- Seals the hatch over a robot's electronics against damp air and wiping water.
- Datum: the centre of the hatch.
- One side: a milled flat iron rim, 218 x 152 mm outside, round an opening of 168 x 104 mm.
- Other side: a 3 mm steel cover, 210 x 144 mm with 22 mm corners.
- Eight M6 screws pass through at (±95, ±50) and (±40, ±64) mm. Nothing but the gasket holds the cover off the rim, and the gap should end at about 2 mm.
- Traces of gear oil may reach it; 5 to 40 °C, no pressure.
- The hatch is opened for service and closed again on the same gasket.
- 1,000 a year.

The screws stand up to 100 mm apart and the cover is thin sheet, so it will bow a little between them. The seal has to follow that bow, which favours a wide, soft, flat gasket over a narrow cord in a groove.

NBR sheet 2.5 mm thick is squeezed to 2 mm, or 20 %. The remaining spring takes up the cover's bow, and NBR stands the oil.

The gasket follows the cover's outline and the opening, so it is 21 mm wide at the sides and 20 mm at top and bottom. That leaves at least 4.7 mm of rubber outside every 6.6 mm screw hole and more than 7 mm inside. The screws also hold the gasket in place while the cover is put on.

A steel-rule die cuts outline, opening and holes in one stroke.

The model, in build123d:

```python
"""Hatch gasket."""

import math
from build123d import *

def corners(wide, high, centre=(0, 0)):
    return [(centre[0] + a * wide / 2, centre[1] + b * high / 2) for a, b in ((1, 1), (-1, 1), (-1, -1), (1, -1))]


DRILL_POINT = 118
G_HALF, G_QUARTER, G_EIGHTH = 20.955, 13.157, 9.728  # ISO 228 pipe threads
PITCH = {3: 0.5, 4: 0.7, 5: 0.8, 6: 1, 8: 1.25, 10: 1.5, 12: 1.75, 16: 2, 20: 2.5, 24: 3, 27: 2, 48: 2, G_HALF: 1.814, G_QUARTER: 1.337, G_EIGHTH: 0.907}
CLEAR = {3: 3.4, 4: 4.5, 5: 5.5, 6: 6.6, 8: 9, 10: 11, 12: 13.5, 16: 17.5, 20: 22, 24: 25}
HATCH_OPENING, HATCH_COVER = (168, 104), (210, 144)
HATCH_SCREWS = [*corners(190, 100), *corners(80, 128)]
HATCH_GASKET_SHEET = 2.5


def seats(face, level, places):
    return [face.seat(level, at) for at in places]


def tap_drill(d):
    return round(round((d - PITCH[d]) / 0.05) * 0.05, 2)


def cut_holes(patterns):
    """Drills, reams and taps the piece that is being built."""
    cutters = []
    for holes in patterns:
        points = [(0, holes.lead), (holes.d / 2, holes.lead), (holes.d / 2, -holes.depth)]
        if holes.kind == "tap":
            points += [(tap_drill(holes.d) / 2, -holes.depth - run_out) for run_out in (0, 2 * PITCH[holes.d])]
        pointed = holes.kind in ("ream", "blind")
        if pointed:
            points[-1] = (holes.d / 2, -holes.depth - 1)
        point = points[-1][0] / math.tan(math.radians(DRILL_POINT / 2)) if pointed else 0
        cutter = spun([*points, (0, points[-1][1] - point)])
        cutters += [place * cutter for place in seats(holes.face, holes.level, holes.at)]
    if cutters:
        add(cutters, mode=Mode.SUBTRACT)


def spun(profile, blend=0):
    """A body of revolution about z from (radius, z) points; blend rounds the corners between its two end faces."""
    with BuildPart() as body:
        with BuildSketch(Plane.XZ) as half:
            with BuildLine():
                Polyline(*profile, close=True)
            make_face()
            if blend:
                ends = (profile[0][1], profile[-1][1])
                fillet([v for v in half.vertices() if v.X > 1 and min(abs(v.Y - z) for z in ends) > 0.1], blend)
        revolve(axis=Axis.Z)
    return body.part


def patch(at, wide, high, radius):
    with BuildSketch() as outline:
        with Locations(at):
            RectangleRounded(wide, high, radius)
    return outline.sketch


def pierced(outline, places, d, *windows):
    with BuildSketch() as blank:
        add(outline)
        with Locations(*places):
            Circle(d / 2, mode=Mode.SUBTRACT)
        for window in windows:
            add(window, mode=Mode.SUBTRACT)
    return blank.sketch


def hatch_gasket_blank():
    return pierced(patch((0, 0), *HATCH_COVER, 22), HATCH_SCREWS, CLEAR[6], patch((0, 0), *HATCH_OPENING, 12))


outline = hatch_gasket_blank()
thick = HATCH_GASKET_SHEET
holes = ()

with BuildPart() as plate:
    extrude(outline, thick, dir=(0, 0, 1))
    cut_holes(holes)

result = plate.part
```
